Between strokes of its pumps, a singing bird box draws air from a small reservoir. One side of it is a swinging wall, which we need designed.

Distances are from the upright hinge pin's axis; heights are above the base plate.

- Hinge pin: 2.0 mm steel. A washer reaches up to 0.3 mm, and the pin's head begins at 18.8 mm.
- A very thin leather skin is glued to the inner face, which lies 2.0 mm from the pin's axis. It covers 5 to 29 mm along and 0.8 to 18.2 mm up.
- Surplus air leaves 25 mm along, 9.5 mm up. A glued leather flap, 8 x 3 mm, shuts the way from inside. A fixed 0.4 mm wire comes from outside and lifts it when the reservoir is full.
- The post of that wire allows 4.5 mm of thickness.
- A 0.4 mm steel wire spring presses on the outer face, about 17.6 mm along and 9.5 mm up, and keeps the air under pressure.
- The rear wall is 36 mm away.
- Air pressure is about 600 Pa. The wall must follow every note, so it should be light.

12 a year, in heated rooms.

The wall carries only 600 Pa x 418 mm² = 0.25 N, but it must be light, tight and easy to glue. Maple does all three: the board weighs about 1.8 g, where brass would weigh over 20 g. It is sawn to size, drilled in a jig and varnished.

It is 4 mm thick, which puts the hinge hole in the middle and stays inside the 4.5 mm allowed. The hole is 2.2 mm for the 2.0 mm pin and leaves 0.9 mm of wood on each side.

The height is 18.2 mm. Standing on the washer, the board has 0.3 mm of play under the pin's head and still frames the skin by 0.3 mm or more. It runs from 2.4 mm behind the pin to 33 mm in front, so the skin's far edge has 4 mm of backing.

The spill hole is 2 mm. The 3 mm flap then seals on a lip of 0.5 mm at each side, and the wire passes freely.

The model, in CadQuery:

```python
"""Reservoir board. The hinge pin's axis is at x = 0, y = -5, the top of the base plate at z = 6.5, and the inner face looks toward +X."""

import cadquery as cq

FLOOR = 6.5
BOARD, BOARD_Y, BOARD_TOP, BOARD_HINGE_Y, WASHER = 4, (-8, 28), 25, -5, 0.3
SPILL_BORE = 2
SPILL = (20, 16)


def swinging_board():
    y0, z0 = BOARD_HINGE_Y - 2.4, FLOOR + WASHER
    pin_bore = (
        cq.Workplane("XY", origin=(0, BOARD_HINGE_Y, FLOOR))
        .circle(2.2 / 2)
        .extrude(BOARD_TOP - FLOOR)
    )
    return (
        cq.Workplane("XY", origin=(0, y0, z0))
        .box(BOARD, BOARD_Y[1] - y0, BOARD_TOP - z0, centered=(True, False, False))
        .cut(pin_bore)
    )


spill = cq.Workplane("YZ").center(*SPILL).circle(SPILL_BORE / 2).extrude(BOARD / 2, both=True)

result = swinging_board().cut(spill)
```
